- Ties a robot's thin plastic hood shell to the steel floor inside it, at five places round the edge.
- Datum: the corner where the shell's inner face meets the floor's top.
- Shell: 4 mm ABS, leaning inward by about 2.5 degrees from upright. Nothing may show on its outside.
- Floor: 2 mm steel with a 6.5 mm hole, 20 mm inboard of the corner. It can be reached from below.
- The shell must come off again for repairs.
- Load: people lift the hood by the shell's nose. With a full tank that is 340 N, 280 mm ahead of the front two brackets, which by that lever share about 470 N.
- Indoors, slightly damp.
- 1,000 a year.

No screw may pass through the shell, so the joint there is glued, and the removable joint is at the floor. An angle does both. Its leg is 40 mm high and 40 mm wide and leans 2.5 degrees with the shell, so that the adhesive film stays even.

Above the bend the leg offers about 36 x 40 = 1,440 mm² to the glue. At 235 N that is 0.16 MPa in shear, which leaves ample room for ageing and poor spots.

The foot is 29 mm long, with a 5 mm hole 20 mm from the corner for a pressed-in stud. The stud drops through the floor's larger hole, which forgives the scatter of a formed shell, and takes its nut from below. A 5.3 x 10 x 1 washer goes under the nut: an M5 nut is 8 mm across flats, and when the stud stands against one side of the 6.5 mm hole, the nut only just reaches the far edge.

The material is 2 mm S235, laser cut, bent once and tumbled. Zinc plating protects it, since it isn't welded or painted with the frame.

CAD program (CadQuery, mm):

```python
"""Shell bracket. Its leg is bonded inside the hood's shell; a stud in its foot passes through the hood floor."""

import math
import cadquery as cq

BRACKET = 40
BRACKET_LEAN = 2.5
BRACKET_STUD = 20
STRAP_T = 2


def polar(r, angle, at=(0, 0)):
    return at[0] + r * math.cos(math.radians(angle)), at[1] + r * math.sin(math.radians(angle))


tip = polar(BRACKET, 90 + BRACKET_LEAN)
inside = (-STRAP_T * math.tan(math.radians((90 + BRACKET_LEAN) / 2)), STRAP_T)

bracket = (
    cq.Workplane("XZ")
    .polyline(
        [
            (-BRACKET_STUD - 9, 0),
            (0, 0),
            tip,
            polar(STRAP_T, 180 + BRACKET_LEAN, at=tip),
            inside,
            (-BRACKET_STUD - 9, STRAP_T),
        ]
    )
    .close()
    .extrude(BRACKET / 2, both=True)
)

# The bend: inside radius STRAP_T, outside radius one thickness more
bracket = bracket.edges(cq.selectors.NearestToPointSelector((inside[0], 0, inside[1]))).fillet(STRAP_T)
bracket = bracket.edges(cq.selectors.NearestToPointSelector((0, 0, 0))).fillet(2 * STRAP_T)

# The stud's hole, right through the foot
stud_hole = cq.Workplane("XY").center(-BRACKET_STUD, 0).circle(5 / 2).extrude(STRAP_T)

result = bracket.cut(stud_hole)
```
